This is the outer link of a SCARA arm. It holds its own joint's reducer and the drive of a vertical tool shaft. The datum is the joint axis at the link's underside, x toward the tool shaft.
- Joint: bearing 95 mm across, hanging below from a seat at height 1.5, screws on an 83 mm circle; reducer ring 60 mm across, seated at 23.9; motor flange at 38 with a 72 mm spigot.
- Tool shaft at x = 175: nut bearing 48 mm across, standing on a face at height 8, six M4 on a 56 mm circle.
- A belt 15 mm wide, centred at 25.5, runs from a 61 mm pulley there to a small one at (102.1, −26.5).
- Ten posts stand on the top face and carry the motor plates and a second nut.
- Two motor shafts, with pulley hubs 16 mm across, reach down to height 33.8 at (79.0, 23.0) and (54.0, −26.5).
- A cover on the top takes two M4 and two M3 screws, an earth lug there one M4, and a cap under the nose two M4.
- Loads: 5 kg at the shaft, 470 N along it, and an end-stop blow of up to 4.4 kN at radius 62 below the link.
- Four needed yearly.

The axes of reducer and nut bearing must be parallel, so their seats are cut in one solid piece. It is milled from a 6061 block: the top with its seats, then the underside. Four a year do not justify a casting.

The reducer's stack sets the depth of 38 mm. One stepped bore holds the motor flange's spigot, the reducer ring and the bearing. They must share an axis, but the bearing's seat opens downward and is cut with the underside. For that the block lies on its milled top, where the ring's bore is hidden behind the narrower 46.2 mm bore for the reducer's cup. That one is finished in the same setting as the ring's bore, and the block is first set true to it, within 0.02 mm.

Ahead of it the link is an open tub with an 8 mm floor. Wall, middle rib and post bosses remain, and a channel gives the belt room. This takes weight from the part that swings fastest.

Rear and nose are round, 60 and 53 mm in radius, joined by long arcs. The nut bearing drops into a 48.03 mm bore. Its upper partner stands on four posts in reamed 6 mm seats, which keep both nuts in line. A stop lug is milled with the underside; 4.4 kN bends its root with about 47 MPa.

The model, in build123d:

```python
"""Outer link: the joint axis is z, and x points to the tool shaft. Heights count from 240 below the link's underside, so the brief's height 0 is z = 240 here."""

import math
from functools import cache
from build123d import *

LINK_2 = 175
PITCH = {3: 0.5, 4: 0.7, 5: 0.8, 6: 1, 8: 1.25, 10: 1.5}
CUP_THREAD = 8
SHORT_THREAD = 8.5
RING_THREAD = 11
DEEP_THREAD = 12
LEAD_IN = 0.5
REAM_ROOM = (0.2, 0.6)  # a reamed hole is first drilled so much smaller, and so much deeper
UP = (Align.CENTER, Align.CENTER, Align.MIN)
CUT = Mode.SUBTRACT
CENTRE = [(0, 0)]


def polar(radius, angle, at=(0, 0)):
    return at[0] + radius * math.cos(math.radians(angle)), at[1] + radius * math.sin(math.radians(angle))


def bolt_circle(diameter, count, start=0, at=(0, 0)):
    return [polar(diameter / 2, start + 360 * k / count, at) for k in range(count)]


def grid(xs, ys):
    return [(x, y) for x in xs for y in ys]


def both(value, about=0):
    return about - value, about + value


def rod(diameter, low, high, at=CENTRE, plane=Plane.XY, mode=Mode.ADD):
    """Round bosses from low to high along the plane's normal."""
    with Locations(*[plane.location * Pos(x, y, low) for x, y in at]):
        Cylinder(diameter / 2, high - low, align=UP, mode=mode)


def bore(diameter, low, high, at=CENTRE, plane=Plane.XY):
    rod(diameter, low, high, at, plane, CUT)


def layer(sketch, low, high, plane=Plane.XY, mode=Mode.ADD, taper=0):
    """Extrudes a sketch from low to high along the plane's normal."""
    extrude(sketch.moved(plane.offset(low).location), amount=high - low, dir=plane.z_dir, taper=taper, mode=mode)


def outline(points, radius=0):
    """A closed sketch; a third number in a point rounds that corner."""
    with BuildSketch(mode=Mode.PRIVATE) as shape:
        with BuildLine():
            Polyline(*[p[:2] for p in points], close=True)
        make_face()
        for p in points:
            if r := (p[2] if len(p) > 2 else radius):
                fillet(shape.vertices().sort_by_distance((*p[:2], 0))[0], r)
    return shape.sketch


def rounded_box(xs, ys, radius):
    return outline([(xs[0], ys[0]), (xs[1], ys[0]), (xs[1], ys[1]), (xs[0], ys[1])], radius)


def path(*stops):
    """A closed sketch through the stops; a pair of points is an arc through the first to the second."""
    with BuildSketch(mode=Mode.PRIVATE) as shape:
        with BuildLine():
            here = stops[0]
            for stop in stops[1:]:
                if isinstance(stop[0], tuple):
                    ThreePointArc(here, *stop)
                    here = stop[1]
                else:
                    Line(here, stop)
                    here = stop
            if math.dist(here, stops[0]) > 1e-6:
                Line(here, stops[0])
        make_face()
    return shape.sketch


def link_shape(a, ra, b, rb):
    """Two circles and their common tangents."""
    way = math.degrees(math.atan2(b[1] - a[1], b[0] - a[0]))
    side = math.degrees(math.acos((ra - rb) / math.dist(a, b)))
    return path(polar(ra, way + side, a), (polar(ra, way + 180, a), polar(ra, way - side, a)), polar(rb, way - side, b), (polar(rb, way, b), polar(rb, way + side, b)))


def sector(inner, outer, middle, half):
    start, end = both(half, middle)
    return path(polar(inner, start), polar(outer, start), (polar(outer, middle), polar(outer, end)), polar(inner, end), (polar(inner, middle), polar(inner, start)))


def turned(section, mode=Mode.ADD, at=Location(), arc=360):
    """Revolves a half section of (radius, height) points, or a sketch of one, about z."""
    sketch = section if isinstance(section, Sketch) else outline(section)
    revolve(sketch.moved(at * Plane.XZ.location), Axis.Z.located(at), arc, mode=mode)


RING_OD = 95
RING_OUTER_PCD = 83
RING_OUTER = bolt_circle(RING_OUTER_PCD, 8, 22.5)
RING_RELIEF, RELIEF_DEPTH = 74, 1.5
WAVE = {20: dict(od=70, w=7.5, pcd=62, pd=50.8, cup=21.3, boss=32, bore=16, boss_pcd=24, screws=8, hub=26, ratio=80),
        17: dict(od=60, w=6.5, pcd=54, pd=43.2, cup=21.4, boss=27.2, bore=11, boss_pcd=19, screws=6, hub=24, ratio=50)}
CUP_GAP = 1
FLANGE_SPIGOT = 72
FLANGE_SCREWS = [polar(41, a) for a in (25, 155, 205, 335)]
J2_SEAT = 241.5
STOP_RING = (48.5, 61.5)
STOP_PAD = (20, 10)
J2_STOP_RING = (55.5, 68.5)
J2_STRIKER_H = 12.5
J2_STRIKER_HALF = 18
POCKET_R = 7


def tapped(size, face, way, depth, at, plane=Plane.XY):
    """Blind threads from a face that looks up (way 1) or down (-1), with the tap drill's run-out under them."""
    pitch = PITCH[size]
    bore(size, *sorted((face, face - way * depth)), at, plane)
    bore(round(size - pitch + 0.01, 1), *sorted((face, face - way * (depth + 2 * pitch))), at, plane)


def spline_seat(size):
    """How far the circular spline lies behind the bearing's seat."""
    return CUP_GAP + WAVE[size]["cup"]


def spline_screws(size):
    return bolt_circle(WAVE[size]["pcd"], 12, 15)


def reducer_bores(size):
    """Seats of the flange and the circular spline, room for the cup, relief for the inner ring, seat of the bearing."""
    return FLANGE_SPIGOT + 0.04, WAVE[size]["od"] + 0.02, WAVE[size]["pd"] + 3, RING_RELIEF, RING_OD + 0.04


def reducer_bore(size, back):
    """Half section of a reducer's room, from its mouth behind (-back) to the bearing's seat (0)."""
    mouth, spline, cup, relief, bearing = (d / 2 for d in reducer_bores(size))
    seat = -spline_seat(size)
    step = seat - WAVE[size]["w"] + 0.5
    return [(mouth + LEAD_IN, -back), (mouth, LEAD_IN - back), (mouth, step), (spline, step), (spline, seat), (cup, seat), (cup, -RELIEF_DEPTH), (relief, -RELIEF_DEPTH), (relief, 0), (bearing, 0)]


def between_pads(half, ring=STOP_RING):
    """The part of a stop ring between two pads whose middles lie half degrees to each side of x."""
    with BuildSketch(mode=Mode.PRIVATE) as plan:
        add(sector(*ring, 0, half))
        for turn in both(half):
            add(rounded_box((20, 80), both(STOP_PAD[0] / 2), 0).moved(Rot(0, 0, turn)), mode=CUT)
        fillet(plan.vertices(), 0.5)
    return plan.sketch


LINK_2_Z, LINK_2_REAR, LINK_2_NOSE, LINK_2_SWEEP, LINK_2_EDGE = (240, 278), 60, 53, 450, 2
QUILL = (LINK_2, 0)
COVER_SCREWS = grid([133], both(53.5))
REAR_SCREWS = [polar(52.6, a) for a in both(125)]
NOSE_SCREWS = bolt_circle(73, 2, 0, QUILL)
FLOOR = 248
EARTH_AT = (42, 50)
NUT_BODY = 48
NUT_SCREWS = bolt_circle(56, 6, 30)
NUT_POSTS = [polar(38.5, a, QUILL) for a in (55, 100, -100, -55)]
POST_SEAT = 6
POST_SEAT_DEPTH = 3.5
BELTS = {"Lift belt": (3, 106, 48, 32, 9), "Spin belt": (3, 94, 64, 16, 15), "Spin motor belt": (3, 61, 40, 16, 9)}  # pitch, teeth, driven and driving pulley, width
LIFT_WAY, SPIN_WAY = 166.5, 200
LIFT_POSTS, SPIN_POSTS = [(53, 8), (62, 50), (98, 49)], [(40, -52), (79, -5), (117, -48)]


def pitch_radius(pitch, teeth):
    return pitch * teeth / (2 * math.pi)


@cache
def belt_span(name):
    """Distance between the pulleys, and the runs' angle to it."""
    pitch, teeth, big, small, _ = BELTS[name]
    r1, r2, span = pitch_radius(pitch, big), pitch_radius(pitch, small), pitch * teeth / 3
    for _ in range(30):
        a = math.asin((r1 - r2) / span)
        span = (pitch * teeth - r1 * (math.pi + 2 * a) - r2 * (math.pi - 2 * a)) / (2 * math.cos(a))
    return span, a


LIFT_MOTOR = polar(belt_span("Lift belt")[0], LIFT_WAY, QUILL)
IDLER = polar(belt_span("Spin belt")[0], SPIN_WAY, QUILL)
SPIN_MOTOR = polar(belt_span("Spin motor belt")[0], 180, IDLER)


def shifted(points, by):
    return [(x + by[0], y + by[1]) for x, y in points]


def link_2_plan(inset):
    """A round rear and a round nose, joined by two long arcs."""
    d1, d2 = LINK_2_SWEEP - LINK_2_REAR, LINK_2_SWEEP - LINK_2_NOSE
    x = (d1**2 - d2**2 + LINK_2**2) / (2 * LINK_2)
    y = math.sqrt(d1**2 - x**2)
    rear = polar(LINK_2_REAR - inset, math.degrees(math.atan2(y, -x)))
    nose = polar(LINK_2_NOSE - inset, math.degrees(math.atan2(y, LINK_2 - x)), QUILL)
    waist = LINK_2_SWEEP - inset - y
    return path(rear, ((inset - LINK_2_REAR, 0), (rear[0], -rear[1])), ((x, -waist), (nose[0], -nose[1])), ((LINK_2 + LINK_2_NOSE - inset, 0), nose), ((x, waist), rear))


PINION_ROOM, NUT_SEAT = (22, 8), NUT_BODY + 0.03
LINK_2_TUB = [[(48.5, -13), (48.5, -58.5), (112, -58), (112, -13)], [(47, 16), (112, 16), (112, 42), (33, 42)], [(86, -38), (160, -38), (160, 42), (86, 42)],
              [(69, 24), (91, 24), (91, 59), (69, 59)], [(105, 24), (126, 24), (126, 57), (105, 58)], [(140, -54), (161, -51), (161, 51), (140, 54)]]
LINK_2_THREADS = FLANGE_SCREWS + NUT_POSTS + LIFT_POSTS + SPIN_POSTS + COVER_SCREWS + [EARTH_AT]


def belt_rooms():
    return [link_shape(QUILL, 33, far, 14) for far in (IDLER, LIFT_MOTOR)]


def link_2_pockets():
    return [outline(corners, POCKET_R) for corners in LINK_2_TUB]


low, top = LINK_2_Z
down = Location((0, 0, J2_SEAT), (180, 0, 0))
with BuildPart() as link:
    layer(link_2_plan(0), low, top)
    chamfer(link.edges().group_by(Axis.Z)[-1], LINK_2_EDGE)
    room = reducer_bore(17, top - J2_SEAT)
    turned([(0, J2_SEAT - top), *room, (room[-1][0], J2_SEAT - low), (0, J2_SEAT - low)], CUT, down)
    for pocket in belt_rooms() + link_2_pockets():
        layer(pocket, FLOOR, top, mode=CUT)
    bore(PINION_ROOM[0], top - PINION_ROOM[1], top, [SPIN_MOTOR])
    bore(NUT_SEAT, low, FLOOR, [QUILL])
    bore(4, low, FLOOR, shifted(NUT_SCREWS, QUILL))
    tapped(4, J2_SEAT, -1, RING_THREAD, RING_OUTER)
    tapped(3, J2_SEAT + spline_seat(17), 1, CUP_THREAD, spline_screws(17))
    tapped(4, top, 1, DEEP_THREAD, LINK_2_THREADS)
    tapped(3, top, 1, SHORT_THREAD, REAR_SCREWS)
    bore(POST_SEAT, top - POST_SEAT_DEPTH, top, NUT_POSTS)
    bore(POST_SEAT - REAM_ROOM[0], top - POST_SEAT_DEPTH - REAM_ROOM[1], top, NUT_POSTS)
    tapped(4, low, -1, RING_THREAD, NOSE_SCREWS)
    layer(between_pads(J2_STRIKER_HALF, J2_STOP_RING), low - J2_STRIKER_H, low)

result = link.part
```
